Side wall of a mobile robot's battery bay, and one of two beams that carry its tail. Datum: y = 0 at the rear face of a cross member, z = 0 on top of the base plate.

- Joins the 5 mm base plate, the cross member, and a tail plate whose front face is at y = 242.5. All are mild steel.
- On its outer side it closes a box with a 4 mm shelf (top at z = 46, y = 0 to 116) and an upright web (y = 116 to 122, up to z = 128).
- A battery strap is held from outside by two M5 screws at y = 138 and 158, z = 112.
- The battery's sockets and their plugs stand out sideways over the wall at y = 9 to 62, from z = 100 up.
- Room: 13 mm between battery and swinging castor. A rocking beam at y = 210 to 226 comes down to z = 51.
- Load: 4 kN upward at y = 218.
- Castors throw dirty water.
- 600 a year.

The cheek is a cantilever with a battery on one side and a castor on the other, so it has to be thin and upright. I laser cut it from 6 mm S235 and weld it in. It needs no bend, and it is powder coated with the frame against the spray.

The profile follows its neighbours. It is 90 mm high at the cross member and 128 mm from y = 116 to 168, where it meets the web and takes the strap. From y = 202 it is only 50 mm high, which passes under the rocking beam to the tail plate.

Taken alone, without help from the box, the root sees 4000 x 218 / (6 x 90²/6) = 108 MPa, under half the yield.

Two tabs 40 mm long reach 4 mm into slots of the base plate and locate the cheek for welding. The strap's M5 threads are cut straight into the 6 mm plate, so no nut stands toward the battery.

The model, in CadQuery:

```python
"""Battery cheek, drawn flat: x is the brief's y + 230, y is the brief's z + 30, and z is the thickness."""

import cadquery as cq

BASE_Z, BASE_T = 25, 5
FLOOR = BASE_Z + BASE_T
THIN = 6
REAR_T = 6
REAR_Y = 224
BOX_Y = 346
WEB_TOP = 158
TAB_L = 40
TAB_H = 4
CHEEK_TABS = (280, 340)
ROCKER_T = 15
ROCKER_OFF = 17
REAR_CASTOR = (280, 428)
CASTOR_TRAIL = 20
BEAM_Y = REAR_CASTOR[1] + CASTOR_TRAIL  # the cross rocker lies over its trailing wheels
TAIL_Y = BEAM_Y + ROCKER_T / 2 + ROCKER_OFF
STRAP_Y = 378
STRAP_W = 40
STRAP_SCREW_Z = 142

CHEEK_LOW, STRAP_SCREWS = 80, [(STRAP_Y + s * 10, STRAP_SCREW_Z) for s in (1, -1)]

tabs = (
    cq.Workplane("XY")
    .pushPoints([(u, FLOOR) for u in CHEEK_TABS])
    .rect(TAB_L, 2 * TAB_H)
    .extrude(THIN)
)

cheek = (
    cq.Workplane("XY")
    .polyline([
        (REAR_Y + REAR_T, FLOOR),
        (TAIL_Y, FLOOR),
        (TAIL_Y, CHEEK_LOW),
        (BEAM_Y - 16, CHEEK_LOW),
        (STRAP_Y + STRAP_W / 2, WEB_TOP),
        (BOX_Y, WEB_TOP),
        (BOX_Y - 30, 120),
        (REAR_Y + REAR_T, 120),
    ])
    .close()
    .extrude(THIN)
    .union(tabs)
    .faces(">Z")
    .workplane(origin=(0, 0, THIN))
    .pushPoints(STRAP_SCREWS)
    .hole(5)
)

result = cheek
```
